- 4,500 a year, one for each suction cup of a carton gripper.
- It limits the air that a cup lets in when no carton covers it: at most 15 l/min of free air at full vacuum. A covered cup, holding some 20 ml, should still empty in about 0.2 s.
- It sits in the cup's silicone stem (55 Shore A), which has a 4.6 mm bore and a flat end 10 mm across.
- Datum is that end face. The roof of the air channel lies 2 mm above it, and air must pass between.
- Pushed in by hand; it must stay while the cup flexes and when air is blown back through it.
- Dust up to 0.12 mm gets this far.

A 1.3 mm hole has 1.33 mm², which passes 1.33 × 12 × 0.8 = 13 l/min when choked. That is inside the limit, empties 20 ml in roughly 0.1 s, and is ten times the size of the dust. The narrow part is only 1.3 mm long; below it the bore opens to 2.8 mm.

The insert holds by stretching the silicone. Its shank is 5.2 mm and its barb 5.8 mm in the 4.6 mm bore, while the tip starts at 4.6 mm so that it finds its way in. A 6.5 mm rim, 0.8 mm thick, stops it on the stem's end and leaves 1.2 mm under the channel's roof for the air.

4,500 a year justify a mould. Acetal is stiff enough for a small barb. The mould parts through the axis, which frees the barb, and a pin that slides out along the axis forms the orifice.

CAD program (CadQuery, mm):

```python
"""Restrictor. Orifice insert with a barb; its rim lies on the cup's stem at z = 0."""

import cadquery as cq

STEM_BORE = 4.6
RESTRICTOR_D, RESTRICTOR_BARB_D, RESTRICTOR_L, RESTRICTOR_BORE, RESTRICTOR_RIM_D, RESTRICTOR_RIM_T = 5.2, 5.8, 4, 1.3, 6.5, 0.8


def restrictor_inside():
    """Half section of the orifice and its funnel, from the rim down."""
    return [(RESTRICTOR_BORE / 2, RESTRICTOR_RIM_T), (RESTRICTOR_BORE / 2, -0.5), (1.3, -1.5), (1.4, -RESTRICTOR_L)]


barb, shank, rim_r = RESTRICTOR_BARB_D / 2, RESTRICTOR_D / 2, RESTRICTOR_RIM_D / 2
result = (
    cq.Workplane("XZ")
    .polyline([
        *restrictor_inside(),
        (STEM_BORE / 2, -RESTRICTOR_L),
        (barb, -2.2),
        (shank, -2.1),
        (shank, 0),
        (rim_r, 0),
        (rim_r, RESTRICTOR_RIM_T - 0.1),
    ])
    .close()
    .revolve(360, (0, 0, 0), (0, 1, 0))
)
```
